An upright oil cylinder drives the plunger that injects zinc in a die casting machine. Where its piston rod leaves the cylinder, this part guides the rod.

- Rod: 39.94 mm, ground and hard chromed.
- Seat in the steel cylinder foot: 48 mm bore, 20 mm long. Its outer end is a shoulder with a 40.4 mm hole; its inner end opens into a 52 mm wide oil space.
- Rod seal and wiper sit outside the shoulder. Oil at up to 13 MPa reaches the guide.
- Motion: 130 mm down and up at each shot, at up to 1 m/s, for 10 million shots.
- The rod's coupling floats 1 mm sideways, so side forces stay small.
- The cylinder stands over a zinc bath.
- Yearly need: 120.

Ten million shots of 2 × 130 mm make 2600 km of sliding. The guide must therefore wear instead of the chromed rod, and stand moments with little oil. Tin bronze CuSn12 does both. The bush is turned from continuous-cast tube, which wastes less bronze than solid bar.

It is a plain sleeve, 20 mm long, so it fills its seat. It goes in from the oil side up to the shoulder. The outside is 48.08 mm, and the 0.08 mm of interference holds it without a screw or pin.

Pressing it in closes the bore by about 0.06 mm. I therefore turn the bore to 40.06 mm. In place it measures about 40.00 mm and leaves the rod 0.06 mm of play, with no reaming afterwards.

All four edges have 0.8 mm chamfers, which lead the bush into its seat and the rod into the bush. It needs no oil groove, as it stands in the cylinder's oil.

CAD program (CadQuery, mm):

```python
"""Shot rod bush."""

import cadquery as cq

PRESS = 0.08
CLOSE = 0.06  # a bronze bush is bored this much over size, for it closes as much when it is pressed in
ROD_BUSH_AT = (24, 44)
SHOT_ROD = 40


def sleeve(outside, inside, length, edge=0):
    """A bush, spacer, washer or length of tube that stands on z = 0."""
    piece = cq.Workplane("XY").circle(outside / 2).circle(inside / 2).extrude(length)
    if edge:
        piece = piece.edges("%CIRCLE").chamfer(edge)
    return piece


rod = SHOT_ROD

result = sleeve(rod + 8 + PRESS, rod + CLOSE, ROD_BUSH_AT[1] - ROD_BUSH_AT[0], 0.8)
```
